- Cover of a plug-in surge cartridge, pulled out by hand with about 30 N.
- Datum: x across and y along from the middle, z up from the foot, mm.
- It plugs into a bay 45.8 long and 22 deep; bays stand side by side at 18 pitch. Grooves in the bay's ends, at x 0, are 2.4 deep: 3.4 wide at −y and 6.4 at +y. It must not go in reversed.
- An inner chassis goes in from below and is welded to the cover ultrasonically. Its foot is 15.4 × 42.6 and 1.2 high; the wall on it is 41.6 long and reaches z 37.5.
- A pivot pin along x, at y 6, z 5, tapers from 3.2 at its root to 3.06 at its end, at x 7.55, and needs support there. The lever on it reaches x 6.15.
- The lever's coloured flag, top at z 40, must be seen from the front at y 16.5. As it trips, it swings up to z 42.5.
- When tripped, a finger 1.4 thick at x 2.9 swings out through the −y side between z 12 and 24.
- Solder inside melts at 138 °C; flame-retardant.
- 6,000 a year.

A cup open at the foot does the whole job but for the weld: it drops over the chassis and comes straight off its core. At 17.8 × 45 mm it slides in the bay. At 44 mm high it clears the flag and leaves 22 mm standing out for the fingers.

Heat picks the plastic. Polycarbonate softens close to the 138 °C at which the solder melts, while glass-filled PBT stays stiff well above it. Walls are 1.2 mm with 0.5° of draft.

Two keys, 2 and 5 mm wide and 1.4 mm high, run in the bay's grooves. The 5 mm key can't enter the 3.4 mm groove, so the cartridge only fits one way round.

Inside, two thin ribs straddle the pin's free end from x 6.4 outward, just clear of the lever. A 10.5 × 4.5 mm window shows the flag. The finger leaves through a 4 mm notch that is open at the rim, so the mould needs no slide for it.

The weld is missed as drawn. The cover's mouth is 15.4 × 42.6 mm, just the size of the chassis's foot, so the ultrasound has nothing to melt, and a pull could bring the cover off alone. The foot must be moulded 0.2 mm larger on each side, 15.8 × 43 mm, with its upper edge bevelled to lead it in. The chassis must be of the same PBT, as unlike plastics don't weld.

The model, in build123d:

```python
"""Cartridge case. Two ribs inside it hold the free end of the lever's pivot."""

from build123d import *

MODULE = 18
DRAFT = 0.5
SHOULDER, NOSE_H = 44, 45
ROOT = 0.4
ARRESTER_BAY = 22
ARRESTER_FRONT = 66
CARTRIDGE_KEYS, CARTRIDGE_KEY_H = {-1: 2, 1: 5}, 1.4  # the key at +y is too wide for the groove at -y, so no cartridge goes in reversed
CARTRIDGE_W, CARTRIDGE_D, CARTRIDGE_WALL = MODULE - 0.2, ARRESTER_FRONT - ARRESTER_BAY, 1.2
FLAG = (10.5, 4.5)
FLAG_Y = 16.5
INDICATOR_X = 2.9
INDICATOR_PIVOT = (6, 5)
INDICATOR_PIN = 3.2
PIN_FORK_X = 6.4
FINGER_NOTCH = 24


def span(x0, x1, y0, y1):
    """The corners of a rectangle between two pairs of limits."""
    (x0, x1), (y0, y1) = sorted((x0, x1)), sorted((y0, y1))
    return [(x0, y0), (x1, y0), (x1, y1), (x0, y1)]


def drafted(outline, depth, plane=Plane.YZ, angle=DRAFT):
    """A prism on an outline in the plane, with the mould's draft."""
    with BuildPart() as prism:
        with BuildSketch(plane):
            Polygon(*outline, align=None)
        extrude(amount=depth, dir=plane.z_dir)
        draft(prism.faces().filter_by(Axis(plane.location), reverse=True), neutral_plane=plane, angle=angle)
    return prism.part


def pocket(outline, depth, plane=Plane.YZ):
    """The core of a room in a moulding: it rounds the room's corners and the roots of its walls."""
    pull = Axis(plane.location)
    deeper = drafted(outline, depth + 1, plane)
    with BuildPart() as core:
        add(drafted(outline, depth, plane))
        fillet(core.faces().sort_by(pull)[-1].edges(), ROOT)
        add(deeper.fillet(ROOT + 0.1, deeper.edges().group_by(pull)[1].filter_by(lambda e: not e.is_interior)), mode=Mode.INTERSECT)
    return core.part


def risen(outline, start, end, angle=DRAFT):
    """A prism on the (x, y) outline that narrows from z = start to z = end."""
    if end > start:
        return drafted(outline, end - start, Plane.XY.offset(start), angle)
    return drafted([(y, x) for x, y in outline], start - end, Plane.YX.offset(-start), angle)


def centred(wide, high, x=0, y=0):
    return span(x - wide / 2, x + wide / 2, y - high / 2, y + high / 2)


def cartridge_outside():
    with BuildPart() as case:
        add(risen(centred(CARTRIDGE_W, NOSE_H), 0, CARTRIDGE_D))
        fillet(case.edges().group_by(Axis.Z)[-1], 1)
        for way, wide in CARTRIDGE_KEYS.items():
            add(risen(centred(wide, 2 * CARTRIDGE_KEY_H, y=way * NOSE_H / 2), 0, SHOULDER - ARRESTER_BAY))
        fillet(case.edges().filter_by(lambda e: e.is_interior), ROOT)
    return case.part


wall, (y, z), pin = CARTRIDGE_WALL, INDICATOR_PIVOT, INDICATOR_PIN / 2 - 0.05
with BuildPart() as case:
    add(cartridge_outside())
    add(pocket(centred(CARTRIDGE_W - 2 * wall, NOSE_H - 2 * wall), CARTRIDGE_D - wall, Plane.XY), mode=Mode.SUBTRACT)
    for s in (-1, 1):
        add(risen(span(PIN_FORK_X, CARTRIDGE_W / 2 - wall, y + s * pin, y + s * (pin + wall / 2)), z - 2.5, CARTRIDGE_D - wall, angle=-DRAFT))
    with Locations((0, FLAG_Y, CARTRIDGE_D)):
        Box(*FLAG, 3 * wall, mode=Mode.SUBTRACT)
    add(risen(centred(4, 4, INDICATOR_X + 0.5, -NOSE_H / 2), 0, FINGER_NOTCH), mode=Mode.SUBTRACT)  # the finger comes out here

result = case.part
```
